Design the carrier for two charging contacts under a mobile robot. The robot drives over a dock, whose sprung pins press up on the contacts.

Datum: midway between the contacts, on the underside of the robot's 2 mm aluminium floor.

- Contacts: brass, at x = ±26. Each has a head of 24 mm diameter, 6 mm thick, below the carrier, and an M6 stud 22 mm long going up.
- Above the carrier each stud takes a nut, a terminal and a second nut, 9.9 mm in all.
- The floor has a 30 mm hole round each stud, and 4.5 mm holes at x = ±48.
- 25.6 V and up to 15 A; the contacts must be insulated from the floor and from each other.
- Pin force: up to 50 N on each contact.
- The floor is 108 mm above the ground; keep 80 mm clear.
- 60 a year, dry, indoors.

Insulation and a stable clamped thickness decide this part. Acetal insulates, takes up little moisture and cuts cleanly, so the block is milled from plate; 60 a year don't pay for a mould.

It is 110 × 40 mm, enough to span both 30 mm floor holes and rest on the metal round them. The pins' 50 N then press it against the floor. The thickness is 10 mm: with 9.9 mm of nuts and terminal, about 2 mm of the 22 mm stud is left over. The contacts end 16 mm below the floor, 92 mm above the ground.

The studs pass 6.6 mm holes. The heads stand 52 − 24 = 28 mm apart, and 10 mm of acetal separates them from the aluminium. M4 threads at ±48 mm are cut straight into the block, so the screws come from above and no metal head lies beside the contacts. Corners have a 6 mm radius.

The part in FreeCAD (millimetres):

```python
"""Charge block. z = 0 is its underside; the brief's datum, on the floor's underside, lies at z = 10."""

import FreeCAD as App
import Part
from FreeCAD import Vector

CLEAR = {3: 3.4, 4: 4.5, 5: 5.5, 6: 6.6}  # ISO 273, medium
CHARGE_BLOCK = (110, 40, 10)
CONTACT_X = 26
CHARGE_SCREWS, CONTACTS = [(-48, 0), (48, 0)], [(-CONTACT_X, 0), (CONTACT_X, 0)]


def rod(d, z0, z1, at):
    return [Part.makeCylinder(d / 2, z1 - z0, Vector(x, y, z0)) for x, y in at]


def slab(w, l, z0, z1, r):
    box = Part.makeBox(w, l, z1 - z0, Vector(-w / 2, -l / 2, z0))
    corners = [e for e in box.Edges if abs(e.Vertexes[0].Z - e.Vertexes[1].Z) > 1e-6]
    return box.makeFillet(r, corners)


block = slab(*CHARGE_BLOCK[:2], 0, CHARGE_BLOCK[2], r=6)
block = block.cut(rod(CLEAR[6], 0, CHARGE_BLOCK[2], CONTACTS))
block = block.cut(rod(4, 0, CHARGE_BLOCK[2], CHARGE_SCREWS))

result = block
Part.show(result)
```
